Beside the rails of a coil loading car, a trough for its energy chains runs along the pit's wall, carried by two of these parts that stand out level from it. Each begins at a steel foot plate, 120 mm wide and 110 high, and holds the trough from below with two M10 screws in line, 330 and 390 from the foot's face. A fitter may lean on the trough with 1 kN at the outer screw, and the part should then sag less than 1 mm so that the chains run level; it lives in oil and scale dust, and 24 are used a year.

A straight, flat bar of plate is enough: the trough lies on its upper face and the foot is welded to its end. S235 welds easily, and at these loads its strength isn't the limit.

Sag decides the thickness. At 105 wide and 25 thick, 1 kN at 390 from the foot gives 1,000 × 390³/(3 × 206,000 × 136,700) = 0.7 mm. Plate of 20 would sag 1.4. The stress at the foot is only 390,000/10,940 = 36 MPa.

- **Width:** 105 stays within the foot's 120 and leaves a long seam on both faces.
- **Length:** 420, which is 30 beyond the outer screw.
- **Holes:** two of 11 on the middle line, 60 apart, so the trough can't turn on the arm.

The free corners are rounded to R10. The outline is laser-cut and the holes are drilled. The arm is oiled once the foot is on.

CAD program (CadQuery, mm):

```python
"""Arm. y runs from its free end to the foot's face, at y = 420."""

import cadquery as cq

CLEAR = {4: 4.5, 6: 6.6, 8: 9, 10: 11, 16: 17.5, 24: 26}  # ISO 273, medium
ARM_L, ARM_W, ARM_T = 420, 105, 25
ARM_CORNER, TROUGH_SCREW, TROUGH_YS = 10, 10, (30, 90)  # the trough of the pit's energy chains is bolted on their free ends
TROUGH_HOLES = [(ARM_W / 2, y) for y in TROUGH_YS]


def arm_plate():
    return (
        cq.Workplane("XY")
        .box(ARM_W, ARM_L, ARM_T, centered=False)
        .edges("|Z and <Y")
        .fillet(ARM_CORNER)
    )


plate = arm_plate()
arm = plate.cut(
    cq.Workplane("XY")
    .pushPoints(TROUGH_HOLES)
    .circle(CLEAR[TROUGH_SCREW] / 2)
    .extrude(ARM_T)
)

result = arm
```
